Where a smoker's chimney folds, two flat plates meet face to face. Please design the lower one, which is fixed.

The datum is the chimney's axis, with 0° pointing towards the hinge. Below, your part is welded to a pipe 139.7 mm across with a 131.7 mm bore. Two hinge lugs, 8 mm thick and centred 20 mm to either side of the 0° line, are welded under it; they have room for your edge up to 88 mm from the axis.

The upper plate is 8 mm thick and is drawn down by an M8 × 16 wing screw at 135°, 105 mm from the axis. The screw goes in from above and must find its thread in your part. Wind on the upper chimney gives about 31 N·m. The closed joint should hold smoke in without a gasket, at 200 °C. 40 a year.

The screw fixes the thickness. After the upper plate, 8 mm of its length is left, so an 8 mm plate uses all of it and nothing sticks out below to rust. The plate is S235, laser cut, and the hole is tapped M8.

The basic shape is a ring with the pipe's bore and an outer radius of 83 mm. This gives a flat sealing land 17 mm wide, and a ledge of 13 mm outside the pipe for the weld underneath.

Towards the hinge the edge is straight, 84 mm from the axis and 82 mm wide. The lugs get a square seat, with 17 mm beside each for its weld and 4 mm to spare in front.

At 135° an ear reaches out round the screw, with 14 mm radius at its tip and a broad root. Screw and hinge pin are about 180 mm apart along the 0° line, so the wind pulls on the screw with only some 170 N.

The model, in CadQuery:

```python
"""Lower flange."""

import math

import cadquery as cq

PLATE = 8
STACK_D = 139.7
STACK_WALL = 4
FLANGE_R = 83
FLANGE_W = 82
CLAMP_R, CLAMP_ANGLE = 105, 135
STACK_R = STACK_D / 2


def hull(x1, r1, x2, r2):
    """The outline round two circles on the x axis, each given as centre and radius."""
    c = (r2 - r1) / (x1 - x2)
    s = math.sqrt(1 - c**2)
    return (
        cq.Workplane("XY")
        .moveTo(x2 + r2 * c, r2 * s)
        .lineTo(x1 + r1 * c, r1 * s)
        .threePointArc((x1 + r1, 0), (x1 + r1 * c, -r1 * s))
        .lineTo(x2 + r2 * c, -r2 * s)
        .threePointArc((x2 - r2, 0), (x2 + r2 * c, r2 * s))
        .close()
    )


clamp_hole = 8

clamp = (
    hull(CLAMP_R, 14, CLAMP_R * 0.7, 24)
    .moveTo(CLAMP_R, 0)
    .circle(clamp_hole / 2)
    .extrude(PLATE)
    .rotate((0, 0, 0), (0, 0, 1), CLAMP_ANGLE)
)

# seat of the lugs
seat = cq.Workplane("XY").box(FLANGE_R + 1, FLANGE_W, PLATE, centered=(False, True, False))

ring = (
    cq.Workplane("XY")
    .circle(FLANGE_R)
    .extrude(PLATE)
    .union(seat)
    .union(clamp)
    .cut(cq.Workplane("XY").circle(STACK_R - STACK_WALL).extrude(PLATE))
)

result = ring
```
